Pupils need something they can push onto a plain steel rod by hand to keep a swinging link or a wheel from sliding off. The rods are 2 mm, with limits +0 and −0.036, and have chamfered ends. There is no groove or shoulder, and the part has to hold wherever it is left.

Taking the face it guards as zero, one kind of rod ends 5.4 mm beyond it and the other 5.2 mm. On the wheel, two screw heads stand 1 mm high, and their nearest edges are 3.6 mm from the rod's axis. The guarded parts have 2.3 mm holes.

If the car is picked up by one wheel, 1.2 N pulls on it; I want at least 5 N of hold. It must not crack while it sits on the rod for years indoors. 80,000 a year.

With no groove on the rod, grip has to come from a tight bore. I mould the collar in HDPE with a 1.9 mm bore, so a 2 mm rod stretches it by 5 %, at most 8 %. HDPE stands that, where ABS could crack in time.

The bore is held between 1.85 and 1.94 mm, so the widest still grips the thinnest rod by 0.024 mm. I expect 18 N of hold there when new and half later; pushing on a nominal one takes about 60 N. Both need testing.

It is 5.2 mm across, which leaves a wall of 1.65 mm and passes the screw heads by 1 mm. At 3 mm long it fits both rods with about 2 mm to spare.

All four edges have a 0.3 mm chamfer. The bore's mouth is then 2.5 mm wide and finds the rod from either end, so the collar has no wrong way round.

The part in CadQuery (millimetres):

```python
"""Collar."""

import cadquery as cq

PRESS_BORE = 1.9
COLLAR_D, COLLAR_L, LEAD_IN = 5.2, 3, 0.3

result = (
    cq.Workplane("XY")
    .circle(COLLAR_D / 2)
    .circle(PRESS_BORE / 2)
    .extrude(COLLAR_L)
    .edges("%CIRCLE")
    .chamfer(LEAD_IN)
)
```
